- The right breast fin of a robot carp: it steers, brakes and paddles backwards.
- Datum: the shaft's axis, and the outer face of the shaft's housing as zero, positive outward.
- It is carried by a steel plate 4 mm thick, lying 2 to 6 mm above the axis, from 2.5 to 23.5 mm. The plate is 14 mm wide at its inner end and 30 mm at its outer end.
- The shaft's flat tongue, 10 mm wide, reaches from 0 to 20.5 mm and lies against the plate's underside. Two M3 screws come from below at 8.5 and 16.5 mm and must stay reachable.
- Turns ±90° about the shaft at up to 400°/s; drive torque 1.5 N m at most.
- People and tank walls will knock it. Fresh water; five a year.

Knocks decide the material: the blade should fold and spare the shaft. I press it in gold silicone, 50 Shore A, directly round the steel plate, so the plate is locked in and carries the torque.

The fin starts 0.5 mm outside the housing and ends at 102.5 mm, so nearly 80 mm beyond the plate is free to bend. It is a leaf: 20 mm wide and 13 mm thick at the root, 57 mm wide near a third of its length, thinning to 2 mm at the tip. Over the plate's outer corners about 1.5 mm of rubber remains.

Five tapered rays fan out from the plate's end and another ray follows the leading edge. They give the look of a carp's fin and stiffen the blade against the water. Underneath, a pocket 10.4 mm wide clears the tongue by 0.2 mm a side and stays open, so both screws can be reached.

The part in build123d (millimetres):

```python
"""Right pectoral, mirrored from the left one. z runs outward along the shaft's axis, x aft and y down; the housing's outer face, the brief's zero, is at z = 72.5."""

import functools
from build123d import *

PECTORAL = [(73, -10, 10, 13), (76, -14, 12, 13), (80, -23, 16, 11.5), (85, -28, 21, 10), (94, -27, 27, 8.5), (110, -22, 35, 7),
            (130, -12, 42, 6), (150, 4, 46, 4.5), (164, 21, 47, 3.5), (172, 34, 46, 2.8), (175, 41, 45, 2)]
PECTORAL_RAYS = [(-14, (148, 8)), (-7, (163, 26)), (0, (168, 39)), (6, (150, 41)), (12, (128, 37))]  # root and tip
PECTORAL_SPINE = [(86, -25, 3.6), (98, -24, 3.4), (114, -18, 3.1), (130, -10, 2.8), (146, 2, 2.4), (160, 17, 2), (171, 34, 1.2)]  # s, aft and half thickness of its first ray
TRACK_D = 10
TONGUE_S = 72.5
SHAFT_END_S = 93
TONGUE_THICK = 4
CORE_THICK, CORE = 4, [(75, 7), (84, 13), (96, 15), (96, -15), (84, -15), (75, -7)]  # s, aft; it is short, so that a knock bends the fin and not its shaft
RIGHT = (0, 1, 0)
LEFT = (0, -1, 0)
ABOVE = (0, 0, 1)


def ray(root, tip, thick, thin):
    """A tapered rod: a fin ray."""
    root, tip = Vector(root), Vector(tip)
    way = (tip - root).normalized()
    seam = Vector(LEFT) - way * way.dot(Vector(LEFT))
    return Solid.make_cone(thick, thin, (tip - root).length, Plane(root, x_dir=seam, z_dir=way))


CORE_Y = TONGUE_THICK / 2  # the core lies on the shaft's upper flat


def core_outline():
    with BuildSketch() as outline:
        Polygon(*reversed(CORE), align=None)
        fillet(outline.vertices(), 3)
    return outline.sketch


def core_in_fin(side):
    return Plane((0, CORE_Y if side < 0 else -CORE_Y - CORE_THICK, 0), x_dir=ABOVE, z_dir=RIGHT).location


@functools.cache
def pectoral_outside():
    """The left pectoral about its shaft, which runs along z; y is up. The shaft's tongue lies in a pocket underneath."""
    middle = CORE_Y + CORE_THICK / 2
    with BuildPart() as fin:
        for s, leading, trailing, thick in PECTORAL:
            with BuildSketch(Plane.XY.offset(s)):
                with Locations(((leading + trailing) / 2, middle)):
                    Ellipse((trailing - leading) / 2, thick / 2)
        loft()
        for s, aft, half in PECTORAL_SPINE:
            with BuildSketch(Plane.XY.offset(s)):
                with Locations((aft, middle)):
                    Ellipse(1.25 * half, half)
        loft()
        add([ray((root, middle, SHAFT_END_S + 3), (aft, middle, s), 3.4, 2.1) for root, (s, aft) in PECTORAL_RAYS])
        with Locations((0, CORE_Y, TONGUE_S - 1)):
            Box(TRACK_D + 0.4, 10, SHAFT_END_S - TONGUE_S + 1.3, align=(Align.CENTER, Align.MAX, Align.MIN), mode=Mode.SUBTRACT)
    return fin.part


def make_left_pectoral():
    with BuildPart() as fin:
        add(pectoral_outside())
        extrude(core_in_fin(-1) * core_outline(), CORE_THICK, mode=Mode.SUBTRACT)
    return fin.part


with BuildPart() as fin:
    mirror(make_left_pectoral(), about=Plane.XZ)

result = fin.part
```
